Please design the piece that holds the knee drive of a 35 kg walking robot at the lower end of its thigh. We need 4,000 a year.

The datum is the knee axis. The drive is a plain 84 mm cylinder about that axis. It must be held against 139 N m of turning, and come out sideways for repair with a hex key. The thigh offers four flat pads that face forward, in a plane 46 mm ahead of the axis. Each has an M4 thread: 73.5 and 115.5 mm above the axis, 9 mm to each side of the middle.

The thigh leaves a slot 34 mm wide, and its cover leaves at least 18 mm in front of the pads. Below and behind, the moving shank sweeps round at a radius of 52.5 mm. Indoors, dry.

The drive has to be gripped without marks and let go again, so this is a slit ring with a tongue up to the pads. Friction at 0.15 needs a hoop pull of 139 / (0.15 x 2π x 0.042) = 3.5 kN, or 1.2 kN for each of three M4 screws across the 1.5 mm slit.

Away from the tongue the ring is thickest at the back, 10 mm, where those screws pass. Opposite it thins to about 4.5 mm and bends there as the slit closes. Its width is 33 mm.

The back stands 52 mm from the knee axis, which leaves a gap of 0.5 mm to the shank's sweep. With 0.5 mm more wall it would stand at 52.5 mm, just where the shank sweeps, and the two would rub when the knee is well bent.

The tongue is 16 mm thick. At the lower screw row, with the heads' recesses cut out, 139 N m gives about 170 MPa. A die-casting alloy yields near 160, so the piece is milled from 6061-T6 and anodised. The two screw rows, 42 mm apart, carry the moment as 139 / 0.042 / 2 = 1.7 kN a screw. Their heads are sunk 6.5 mm, which leaves 9.5 mm under them.

The part in CadQuery (millimetres):

```python
"""Knee ring. X points forward and Z up; the knee axis runs along Y through x = -78, z = -177.5."""

import cadquery as cq

KNEE = (-78, 2, -177.5)
PITCH = {4: 0.7}
CLEAR = {4: 4.5}
COUNTERBORE = {4: 7.5}
LEAD_IN = 0.3
DRIVE_D = 84
RING_WIDTH, TONGUE, TONGUE_WELL = 33, (-32, -16), 6.5
TONGUE_SCREWS = [(9, -62), (-9, -62), (9, -104), (-9, -104)]  # the ring's tongue is bolted inside the thigh
RING_SCREWS = (-10, 0, 10)
RING_SCREW_R = 46.5
SLIT, SLIT_UP = 1.5, 4  # the ring's screws draw this slit shut
RING_GRIP = 9


def knee_ring_body():
    """A ring that is thicker at the back, where it is slit, with a tongue up into the thigh."""
    back, front, top = TONGUE[0] - KNEE[0], TONGUE[1] - KNEE[0], -54 - KNEE[2]
    side = cq.Workplane("XZ", origin=(KNEE[0], 0, KNEE[2]))
    tongue = side.polyline([(14, 36), (back, 66), (back, top), (front, top), (front, 42), (42, -6)]).close().extrude(RING_WIDTH / 2, both=True)
    return (
        side.center(-2.75, 0)
        .circle(49.25)  # its back stands 52 from the knee axis, 0.5 clear of the shank's sweep
        .extrude(RING_WIDTH / 2, both=True)
        .union(tongue)
        .edges("|Y")
        .filter(lambda e: e.Center().z > KNEE[2] + 1)
        .fillet(7)
    )


def ring_screw_hole(y):
    """Clearance above the slit and thread below it. The thread stands at its major diameter, and the tap drill runs three pitches deeper."""
    r, deep = 4 / 2, 8.5
    core, foot = r - PITCH[4] / 2, deep + 3 * PITCH[4]
    return (
        cq.Workplane("XZ", origin=(KNEE[0] - RING_SCREW_R, y, KNEE[2] + SLIT_UP))
        .polyline([
            (0, RING_GRIP),
            (CLEAR[4] / 2, RING_GRIP),
            (CLEAR[4] / 2, 0),
            (r, 0),
            (r, -deep),
            (core, -deep),
            (core, -foot),
            (0, -foot - 0.36 * core),
        ])
        .close()
        .revolve(360, (0, 0), (0, 1))
    )


slit = cq.Workplane("XY", origin=(KNEE[0] - 45, 0, KNEE[2] + SLIT_UP)).box(30, RING_WIDTH + 2, SLIT)

screw_slots = (
    cq.Workplane("XY", origin=(KNEE[0] - RING_SCREW_R, 0, KNEE[2] + SLIT_UP + RING_GRIP))
    .pushPoints([(-5, y) for y in RING_SCREWS])
    .slot2D(18, 8)
    .extrude(31 - RING_GRIP)
)

bore = (
    cq.Workplane("XY", origin=(KNEE[0], -RING_WIDTH / 2, KNEE[2]))
    .polyline([
        (0, 0),
        (DRIVE_D / 2 + LEAD_IN, 0),
        (DRIVE_D / 2, LEAD_IN),
        (DRIVE_D / 2, RING_WIDTH + 0.5),
        (0, RING_WIDTH + 0.5),
    ])
    .close()
    .revolve(360, (0, 0), (0, 1))
)

ring = (
    knee_ring_body()
    .cut(slit)
    .copyWorkplane(cq.Workplane("YZ", origin=(TONGUE[1], 0, 0)))
    .pushPoints(TONGUE_SCREWS)
    .cboreHole(CLEAR[4], COUNTERBORE[4], TONGUE_WELL, TONGUE[1] - TONGUE[0] + 0.5)
    .cut(screw_slots)
)
for y in RING_SCREWS:
    ring = ring.cut(ring_screw_hole(y))

result = ring.cut(bore, clean=False)
```
